A robot's head turns and nods on a powered hinge, which needs a fixed neck around it. Two equal halves make the neck; this is one. Datum: the centre of the nod, z up.
- The hinge turns inside a ball of 44.5 mm radius. Leads rise beside it, up to 45 mm from the upright axis, and leave with the hinge at the top, about 40 mm from that axis.
- The head turns 60 degrees and nods 20 degrees each way. At full nod the chin comes down to z = -57, 58 mm from the upright axis; the controller keeps it off the body. At the back its opening stays 49.7 mm or more from the datum, and no gap between head and neck at the nape may reach 5.6 mm.
- Below, a plate lies at z = -77, with screw holes at (±50, ±24), reached from beneath.
- The chest's top, at z = -61, has a round-ended opening of 172 x 148 mm, which must be covered.
- The hinge is complete before the neck goes on. 120 a year.

The top is part of a ball of 48.5 mm radius about the nod's centre. However the head nods, the back of its opening stays close to that ball and clears it by at least 1.2 mm. A straight tube would open a gap on one side. The wall here is 2.2 mm, which leaves 1.8 mm to the turning hinge, and the open top is 84 mm wide for hinge and leads.

Because the hinge is already there, the neck is split at the sides, where the joint shows least, and closes from front and back. At the foot it flares to 192 x 160 mm and overlaps the chest's opening by 10 mm at the sides, 6 mm in front and behind, and 4 mm at the least, between them. With the head straight, the chin clears the foot by only about 0.5 mm at full nod. Within 10 degrees of turn that clearance is gone, and with the head turned 60 degrees the chin would run about 7 mm into the foot's higher side, so whenever the head is not straight the controller must end the nod at 10 degrees.

Each half has two 9 mm posts down to the plate, with 2.3 mm holes for tapping screws from below, so no screw shows. Flare, ball and posts in one piece, thin but for the foot's solid sides of up to about 10 mm, suit powder-printed PA12, which is then painted.

CAD program (build123d, mm):

```python
"""Neck sleeve. One of two halves, which close round the finished nod joint; its top is a ball about that joint.

Heights count from the floor: the datum, the nod's centre, lies at z = 1263 (NOD_Z)."""

import math
from bisect import bisect
from itertools import accumulate
from build123d import *

GLUE = 0.1
PILOT = {2.2: 1.7, 2.9: 2.3, 4.2: 3.3}  # holes for thread-forming screws
YOKE_PLATE_TOP = 1186
SPINDLE_FACE = 17
CRADLE_BACK = 60
NOD_Z = YOKE_PLATE_TOP + SPINDLE_FACE + CRADLE_BACK
YOKE_FOOT = (53, 58)
NECK = [(1202.3, 96, 80), (1204, 94, 78), (1206, 82, 53), (1213, 61, 49.5), (1226, 49, 48.5), (1266, 48.5, 48.5), (1282, 44.5, 44.5)]  # z, half width, half depth
NECK_POST = (50, 24)
HEAD_Z = NOD_Z + YOKE_FOOT[1]
Z = Vector(0, 0, 1)
BOTTOM = (Align.CENTER, Align.CENTER, Align.MIN)


def grid(across, along, x=0, y=0):
    return [(x + u * across / 2, y + v * along / 2) for u in (1, -1) for v in (1, -1)]


def circle_of(diameter, count=4, start=0):
    return [(diameter / 2 * math.cos(a := math.radians(start + 360 * k / count)), diameter / 2 * math.sin(a)) for k in range(count)]


def level(points, z):
    return [(x, y, z) for x, y in points]


def boss(d, length, points, way=Z, mode=Mode.ADD):
    with Locations(*[Plane(p, z_dir=way).location for p in points]):
        Cylinder(d / 2, length, align=BOTTOM, mode=mode)


def drill(d, depth, points, way=-Z):
    boss(d, depth, points, way, Mode.SUBTRACT)


def block(xs, ys, zs, mode=Mode.ADD):
    with Locations((sum(xs) / 2, sum(ys) / 2, sum(zs) / 2)):
        Box(abs(xs[1] - xs[0]), abs(ys[1] - ys[0]), abs(zs[1] - zs[0]), mode=mode)


def curve(table, u):
    """The columns of a table at u, on curves that pass through its rows and never overshoot them."""
    k = min(max(bisect([r[0] for r in table], u) - 1, 0), len(table) - 2)
    rate = lambda j, i: (table[j + 1][i] - table[j][i]) / (table[j + 1][0] - table[j][0])

    def slope(j, i):
        p, q = rate(max(j - 1, 0), i), rate(min(j, len(table) - 2), i)
        return 2 * p * q / (p + q) if p * q > 0 else 0

    a, b = table[k], table[k + 1]
    h = b[0] - a[0]
    t = min(max((u - a[0]) / h, 0), 1)
    return [(1 + 2 * t) * (1 - t) ** 2 * a[i] + t * (1 - t) ** 2 * h * slope(k, i) + t * t * (3 - 2 * t) * b[i] + t * t * (t - 1) * h * slope(k + 1, i) for i in range(1, len(a))]


def even(rows, step):
    """Rows at even steps along the surface."""
    run = [0, *accumulate(math.hypot(b[0] - a[0], max(abs(v - u) for u, v in zip(a[1:], b[1:]))) for a, b in zip(rows, rows[1:]))]
    table, count = [(s, *r) for s, r in zip(run, rows)], round(run[-1] / step)
    return [curve(table, run[-1] * k / count) for k in range(count + 1)]


def lofted(net, wall=0, ring=False):
    """The solid through a net of points, or the room that lies one wall inside it."""
    if wall:
        moved = []
        for i, row in enumerate(net):
            up, down, n = net[min(i + 1, len(net) - 1)], net[max(i - 1, 0)], len(row)
            k = min(math.ceil(3 / (row[1] - row[0]).length), n // 6)  # neighbours far enough off to give a steady normal
            step = (lambda j: row[(j + k) % n] - row[j - k]) if ring else (lambda j: row[min(j + 1, n - 1)] - row[max(j - 1, 0)])
            moved.append([p + step(j).cross(up[j] - down[j]).normalized() * wall for j, p in enumerate(row)])
        net = moved
    ends = [[Vector(p.X, p.Y, sum(q.Z for q in row) / len(row)) for p in row] for row in (net[0], net[-1])]
    wires = []
    for row in (ends[0], *net[1:-1], ends[1]):
        edge = Edge.make_spline(row, periodic=ring, parameters=list(range(len(row) + ring)))
        wires.append(Wire([edge] if ring else [edge, Edge.make_line(row[-1], row[0])]))
    return Solid.make_loft(wires)


def ovals(rows):
    """The solid through ellipses (z, middle x, middle y, half width, half depth)."""
    return lofted([[Vector(x + a * u, y + b * v, z) for u, v in circle_of(2, 16, 11.25)] for z, x, y, a, b in rows], ring=True)


NECK_POSTS = grid(2 * NECK_POST[0], 2 * NECK_POST[1])

rows = even(NECK[1:], 4)
with BuildPart() as sleeve:
    add(ovals([(z, 0, 0, a, b) for z, a, b in rows]))
    add(ovals([(z, 0, 0, a, b) for z, a, b in NECK[:2]]))
    add(ovals([(z, 0, 0, a, b) for z, a, b in even([(1200, 62, 48), (1210, 52, 46.3), (1226, 46.3, 46.3), (1266, 46.3, 46.3), (1283, 42, 42)], 8)]), mode=Mode.SUBTRACT)
    block((-110, 110), (-110, -GLUE), (YOKE_PLATE_TOP, HEAD_Z), Mode.INTERSECT)  # seams at the sides
    posts = level([(x, y) for x, y in NECK_POSTS if y < 0], YOKE_PLATE_TOP)
    boss(9, 24, posts)
    drill(PILOT[2.9], 11, posts, Z)

result = sleeve.part
```
